Each glazed door of our cabinet has a rail at its top and its bottom, the same part turned over. That makes 480 a year.

Measure in mm from the edge that faces the glass, and from the door's front. The stiles stand 246 apart and end 60 from that edge, where the rail should be flush with them. Their mortises are 10 wide, centred 13 back and 31 deep, with round ends, from 5.8 to 44.2. The door is 26 thick.

The 4 mm pane lies 8 back and runs 8.5 past the rail's edge; the stiles are cut away 10 there. A strip 12 deep holds the pane from behind and must come out again. The bottom rail carries the pane's 19 N. The wood should be dark without staining.

With stiles and thickness settled, the rail is a 60 x 26 mm walnut bar. The question is how the rebate and the tenon share it.

The rebate takes the 10 mm next to the glass and leaves an 8 mm lip in front. Behind the lip are 18 mm, for 4 of glass and 12 of strip. The pane keeps 1.5 mm of room at its edge.

The tenon starts where the rebate ends, so the rebate can run straight from shoulder to shoulder without cutting into it. It is 30 mm wide, 30 long and 9.8 thick, a little over a third of the rail. A 20 mm shoulder on the outer side keeps the mortise away from the stile's end. The tenon stays square: its corners bear in the mortise's round ends and place the rail, which saves rounding 960 tenons a year.

The model, in FreeCAD:

```python
"""Upper door rail. The edge that faces the glass is at y = 0, the door's front at z = -13."""

import FreeCAD as App
import Part
from FreeCAD import Vector

WIDTH = 900
POST_W = 60
BOARD = 26  # thickness of shelves, floor, top and doors
EASE = 1.5  # on the long edges of frames and the front edges of shelves
GROOVE = 10
PLAY = 0.2
TONGUE = GROOVE - PLAY
TENON_L = 30
SHOULDER = 20
GAP = 2
STILE_W = 70
GLAZED_RAIL_W = 60
MEET = 4
REBATE = 10
SPAN = WIDTH - 2 * POST_W
DOOR_W = (SPAN - MEET) / 2 - GAP
DOOR_RAIL_L = DOOR_W - 2 * STILE_W


def rail(length, width, thick, inner, outer, tenon=TENON_L):
    """A rail with a tenon at each end, set in from its inner and its outer edge."""
    tenons = Part.makeBox(
        length + 2 * tenon,
        width - inner - outer,
        TONGUE,
        Vector(-length / 2 - tenon, inner, -TONGUE / 2),
    )
    body = Part.makeBox(length, width, thick, Vector(-length / 2, 0, -thick / 2))
    long_edges = [e for e in body.Edges if abs(e.tangentAt(e.FirstParameter).x) > 0.9]
    return body.makeFillet(EASE, long_edges).fuse(tenons)


rebate = Part.makeBox(
    DOOR_RAIL_L, REBATE, BOARD, Vector(-DOOR_RAIL_L / 2, 0, -GROOVE / 2)
)

result = rail(DOOR_RAIL_L, GLAZED_RAIL_W, BOARD, REBATE, SHOULDER).cut(rebate).removeSplitter()
Part.show(result)
```
